To free a skate's ankle strap, a thumb presses this part with no more than 20 N, which tips a steel catch about a 4 mm pin until its lip, 10.5 mm behind the pin, stands at least 1.5 mm above the strap's teeth. The catch is a 0.8 mm leaf, 15 mm wide, with a 3 mm hole and a knuckle round the pin, 11 mm wide and 5.85 mm across; the teeth pass 3.9 mm below the pin's axis, and a spring, 6.1 mm across, fills the pin from 5.9 to 9.9 mm on one side and pushes up with a leg that reaches 4.5 mm forward. The bracket's ears are 22.2 mm apart, with shoulders in front of the pin, 1.5 mm below its axis, that can serve as a stop; the spring's other leg hooks over one ear and lies on its shoulder, 5.3 to 6.1 mm in front of the pin; 50,000 a year, outdoors.

A thumb needs a broad, smooth surface, and the catch is thin steel, so I mould nylon 6 round the leaf. It is keyed through the 3 mm hole. The nylon is cut back round the knuckle, so only steel bears on the pin and the strap's pull never enters the plastic.

Between the ears the tab is 21.6 mm wide. Only its thumb end, more than 7.5 mm in front of the pin, widens to about 25 mm and reaches over the ears. Pressed by 16 degrees, this end lands on their shoulders, with the lip about 1.8 mm above the teeth.

The underside is an arc of 3.65 mm radius about the pin. It therefore stays about 0.25 mm above the teeth at any angle and can't pinch the strap as it lets go. That leaves 0.7 mm of nylon under the knuckle. The thumb squeezes it, but lightly: 20 N at most 13 mm in front of the pin make 260 N mm, and if this strip alone took them, 3.3 mm from the axis, it would bear 79 N on 0.7 x 16.3 mm, or about 7 MPa, which nylon 6 stands easily even when damp. A pocket on one side makes room for the spring, and its roof takes the leg.

The model, in CadQuery:

```python
"""Release tab. The pin's axis runs along z through x = 0, y = 8.8; x points back to the catch's lip, y up from the strap."""

from math import acos, atan2, cos, radians, sin
import cadquery as cq

DRAFT = 0.6
SHEET = 1.5
BUCKLE_W = 25.2
PIN_BORE = 4.25
PAWL_Y = 8.8
TAB_X = -7.5
STRAP_W = 15
STRAP_T = 1.6
STRAP_Y = 3
CATCH_X = 10.5
WIRE = 0.8
COIL_R = 2.65
COIL_Z = -6.3
SPRING_LEG = 4.5
PAWL_T, LIP, LIP_R, PAWL_KEY = 0.8, 1.8, 1.2, 3  # the steel pawl lies inside the release tab, which is keyed through a hole in it
KNUCKLE_W, CURL = -2 * (COIL_Z + WIRE), 300  # the pawl's knuckle ends beside the spring
PIN = cq.Vector(0, PAWL_Y, 0)
KNEE = cq.Vector(CATCH_X - PAWL_T - LIP_R, STRAP_Y + STRAP_T / 2 + LIP, 0)


def rounded(corners):
    """A sketch through corners (x, y, radius)."""
    points = [c[:2] for c in corners]
    outline = cq.Sketch().polygon(points + points[:1])
    for x, y, radius in corners:
        if radius:
            outline = outline.reset().vertices(cq.selectors.NearestToPointSelector((x, y, 0))).fillet(radius)
    return outline.reset()


def around(center, radius, angle):
    """The point at an angle on a circle."""
    return center.x + radius * cos(angle), center.y + radius * sin(angle)


def pawl_leaf():
    """Middle of the pawl's flat on its outer face (z inward, y to the knuckle), the flat's length, and the angle of the lip's bend."""
    turn = acos((PIN_BORE / 2 - LIP_R) / (KNEE - PIN).Length) - atan2(PIN.y - KNEE.y, KNEE.x)
    out = cq.Vector(cos(turn), sin(turn), 0)
    start, end = KNEE + out * (LIP_R + PAWL_T), PIN + out * (PIN_BORE / 2 + PAWL_T)
    leaf = cq.Plane(origin=(start + end) * 0.5, xDir=(0, 0, 1), normal=out * -1)
    return leaf, (end - start).Length, turn


def make_pawl():
    """A steel leaf: its lip, as wide as the strap, stands behind a tooth, and its knuckle is curled round the pin."""
    leaf, length, turn = pawl_leaf()
    foot = STRAP_Y + STRAP_T / 2
    inner, outer = PIN_BORE / 2, PIN_BORE / 2 + PAWL_T
    curl = radians(CURL)
    pawl = (
        cq.Workplane("XY")
        .moveTo(CATCH_X, foot)
        .lineTo(CATCH_X, KNEE.y)
        .threePointArc(around(KNEE, LIP_R + PAWL_T, turn / 2), around(KNEE, LIP_R + PAWL_T, turn))
        .lineTo(*around(PIN, outer, turn))
        .threePointArc(around(PIN, outer, turn + curl / 2), around(PIN, outer, turn + curl))
        .lineTo(*around(PIN, inner, turn + curl))
        .threePointArc(around(PIN, inner, turn + curl / 2), around(PIN, inner, turn))
        .lineTo(*around(KNEE, LIP_R, turn))
        .threePointArc(around(KNEE, LIP_R, turn / 2), around(KNEE, LIP_R, 0))
        .lineTo(CATCH_X - PAWL_T, foot)
        .close()
        .extrude(STRAP_W / 2, both=True)
    )
    key = cq.Workplane(leaf).circle(PAWL_KEY / 2).extrude(2 * PIN_BORE)
    sides = (
        cq.Sketch()
        .push([(side * (KNUCKLE_W + length) / 2, length) for side in (-1, 1)])
        .rect(length, 2 * length)
        .reset()
        .vertices()
        .fillet(PAWL_T / 2)
        .reset()
    )
    return pawl.cut(key).cut(cq.Workplane(leaf).placeSketch(sides).extrude(2 * PIN_BORE))


TAB = [(CATCH_X, 5.4, 0.3), (12.9, 5.9, 0.6), (7, 11.3, 8), (-3, 13.6, 12), (-13, 10.6, 0.6), (-4.8, 9.2, 2),
       (-0.7, 3.55, 3.65), (4.6, 7.8, 1.5), (7.4, 5.4, 1.5)]  # the belly is round about the pin, so the strap's teeth pass under it at any lift

tab = cq.Workplane("XY").placeSketch(rounded(TAB)).extrude(BUCKLE_W / 2, taper=DRAFT)

# only the thumb's end reaches over the bracket's ears
ears = cq.Workplane("XY", origin=(TAB_X, 0, BUCKLE_W / 2 - SHEET - 0.3)).box(30, 20, 5, centered=False)
tab = tab.cut(ears).mirror("XY", union=True)

# room for the spring
roof = PAWL_Y + COIL_R + WIRE / 2
room = rounded([(TAB_X + 0.8, 3, 0), (3.5, 3, 0), (3.5, roof + 0.15, 3.3), (-2.5, roof + 0.15, 0), (-3.5, roof, 0),
                (-SPRING_LEG - 0.8, roof, 0), (TAB_X + 0.8, roof - 1.8, 0)])
tab = tab.cut(cq.Workplane("XY", origin=(0, 0, -KNUCKLE_W / 2)).placeSketch(room).extrude(-6, taper=-DRAFT))

# only the steel knuckle bears on the pin
tab = tab.cut(
    cq.Workplane("XY", origin=(0, PAWL_Y, 0)).circle(PIN_BORE / 2 + PAWL_T).extrude(BUCKLE_W / 2, both=True)
)
tab = tab.cut(make_pawl())

result = tab
```
